A waterproof fishing drone is switched on through its belly plate. The switch itself sits on a circuit board inside the dry hull.

Heights count inward from the plate's outer face.
- The plate is 2.5 mm thick and has a plain 9 mm hole. Its outer face is smooth to 6.6 mm from the hole's axis.
- The board's face lies at 10.1 mm. The switch and its free gap take up the last 4.7 mm before it, on the hole's axis.
- A finger, wet or sandy, must work the switch from outside.
- The hole must stay tight under 1 m of water, and that pressure must not press the switch.
- It goes in by hand from outside, without tools.
- Salt water and daily rinsing; 2,000 a year.

Seal, spring and push rod can be one piece if it is soft, so I mould the button in silicone.

The neck is 9.5 mm across and is squeezed by 0.25 mm all round in the 9 mm hole. Outside, a 12.5 mm head lies on the smooth face. Inside, a lip of 11.6 mm holds behind the plate; it tapers to 10.4 mm, so that it folds through the hole when pushed.

The plunger, 4 mm thick at its root, ends at 5.4 mm, where the switch's space begins. A ring-shaped hollow round it leaves a web 1.2 mm thick, which bends under a finger. A metre of water puts only about 0.0098 N/mm² x 36 mm² = 0.35 N on that web and the plunger, much less than a finger's press.

The mould parts at the plate's outer face, and the lip is stripped out of it by stretching.

The model, in build123d:

```python
"""Power button. A silicone cap that snaps into the belly plate; its plunger stands under the tact switch."""

from build123d import *

BELLY_Z = 99.5
PLATE_T = 2.5
BUTTON_D = 12.5
BUTTON_HOLE = 9
POWER_Z = 109.6


def revolved(profile):
    return Solid.revolve(Face(Wire.make_polygon([(r, 0, z) for r, z in profile])), 360, Axis.Z)


def turned(profile, at=Location(), mode=Mode.ADD):
    """Revolves a list of (radius, height) about the Z of each place."""
    body = revolved(profile)
    add([place * body for place in (at if isinstance(at, list) else [at])], mode=mode)


neck, top = BUTTON_HOLE / 2 + 0.25, POWER_Z - BELLY_Z - 4.7
with BuildPart() as button:
    turned([(0, -2), (4.5, -2), (BUTTON_D / 2, -1), (BUTTON_D / 2, 0), (neck, 0), (neck, PLATE_T), (5.8, PLATE_T), (5.2, PLATE_T + 1.2), (3.4, PLATE_T + 1.2), (3.4, -0.8), (2, -0.8), (1.8, top), (0, top)])

result = button.part
```
